- End button of a tap lever; it holds a white porcelain sleeve on a metal core.
- Datum: the outer face of a soft washer on the sleeve's end, 10 mm across and 1.2 mm thick when squeezed.
- Sleeve: end 10 mm across, with a 4.5 mm hole through a 3 mm roof. Its length varies by 1 mm either way.
- Core: an M4 tapped hole, 8 mm of thread, starting 6.2 mm below the datum with a sleeve of nominal length.
- The porcelain may only be pressed lengthwise, and gently.
- Wet hands, cleaners; must not work loose.
- 4,000 a year.

The sleeve's varying length rules out a fixed stop, so the tip is a screw that draws down until the soft washer is squeezed. Thread compound then locks it, which avoids the high clamping force that a dry thread would need.

Dome and M4 shank are one piece, turned from CW617N brass bar and chromed with the thread masked. The 12 mm shank puts 5.8 mm into the core with a nominal sleeve. With the longest sleeve 4.8 mm remains, and with the shortest 6.8 mm, still inside the 8 mm of thread.

The dome is 10 mm across, flush with the sleeve's end, and 4.5 mm high. It has no slot or flats, so the visible surface stays plain; it is tightened by hand. A 0.5 mm chamfer starts the thread through the sleeve's hole.

The part in FreeCAD (millimetres):

```python
"""Lever tip."""

import math

import FreeCAD as App
import Part
from FreeCAD import Vector

EDGE = 0.5
SCREW_D = 4
TIP_SHANK = 12
TIP_D, TIP_H = 10, 4.5

shank = Part.makeCylinder(SCREW_D / 2, TIP_SHANK, Vector(0, 0, -TIP_SHANK))
bottom_edges = [e for e in shank.Edges if e.BoundBox.ZMax < -TIP_SHANK / 2]
shank = shank.makeChamfer(EDGE, bottom_edges)

center = Vector(0, 0, 0)
rim = Vector(TIP_D / 2, 0, 0)
top = Vector(0, 0, TIP_H)

# Dome arc, bulging outwards
radius = TIP_D / 2 + 0.1
chord = top - rim
sagitta = radius - math.sqrt(radius**2 - (chord.Length / 2) ** 2)
outward = Vector(chord.z, 0, -chord.x).normalize()
middle = (rim + top) * 0.5 + outward * sagitta

profile = Part.Wire(
    [
        Part.LineSegment(center, rim).toShape(),
        Part.Arc(rim, middle, top).toShape(),
        Part.LineSegment(top, center).toShape(),
    ]
)
tip = Part.Face(profile).revolve(center, Vector(0, 0, 1), 360)
tip = tip.fuse(shank)

result = tip
Part.show(result)
```
